A therapy bed lifts a child's thighs with two levers, one each side of a central beam. Design the fixed axle on which both turn.

- Datum: middle of the beam, x along the axle.
- Beam: a welded-in boss with a reamed 20 mm bore, from x = −56 to 56.
- Each side, outward from the boss: a 17 mm spacer, then two 6004 bearings (20 mm bore, 12 wide), ending at x = ±97.
- A 24 mm washer with an M8 × 20 screw closes each end. It must clamp the inner rings, spacers and boss together.
- Load: up to 2,000 N from each lever, across the axle at x = ±92, in either direction.
- Motion: the levers swing 25°, up to 80 times a minute.
- 150 axles a year; dry, indoors.

Bending at the boss face decides the strength: 2,000 N × 36 mm = 72 N m, which gives 92 MPa in a 20 mm shaft. C45 bright bar carries that with a wide margin for repeated load, without heat treatment.

The axle is plain from end to end, 19.98 mm in diameter, so it slides through boss, spacers and bearings from one side. It is ground to 19.965 mm, because bar as drawn isn't accurate enough for bearing seats, and then zinc-plated: 5 to 8 µm of zinc all round bring it to size.

Length is 193 mm, while the clamped stack measures 194. Each end therefore stops 0.5 mm inside its outer bearing, and the washer presses on the inner ring, not on the axle. A longer axle would leave the rings loose.

Both ends are tapped M8, 24 mm deep. The threads end at x = 72.5, outside the boss face where bending is highest. Chamfers of 0.8 mm lead the axle into the bearings.

The model, in CadQuery:

```python
"""Hip axle, about its middle; Z runs along it and is the brief's x."""

import cadquery as cq

SHAFT_D = 20
LEG_X = 92
LEVER_T = 10
HUB_OUT = LEG_X + LEVER_T / 2

d = SHAFT_D - 0.02
length = 2 * HUB_OUT - 1
thread = 8
depth = 24

piece = (
    cq.Workplane("XY")
    .circle(d / 2)
    .extrude(length / 2, both=True)
    .faces("<Z or >Z")
    .edges()
    .chamfer(0.8)
)
for end in ("<Z", ">Z"):
    piece = piece.faces(end).workplane().hole(thread, depth)

result = piece
```
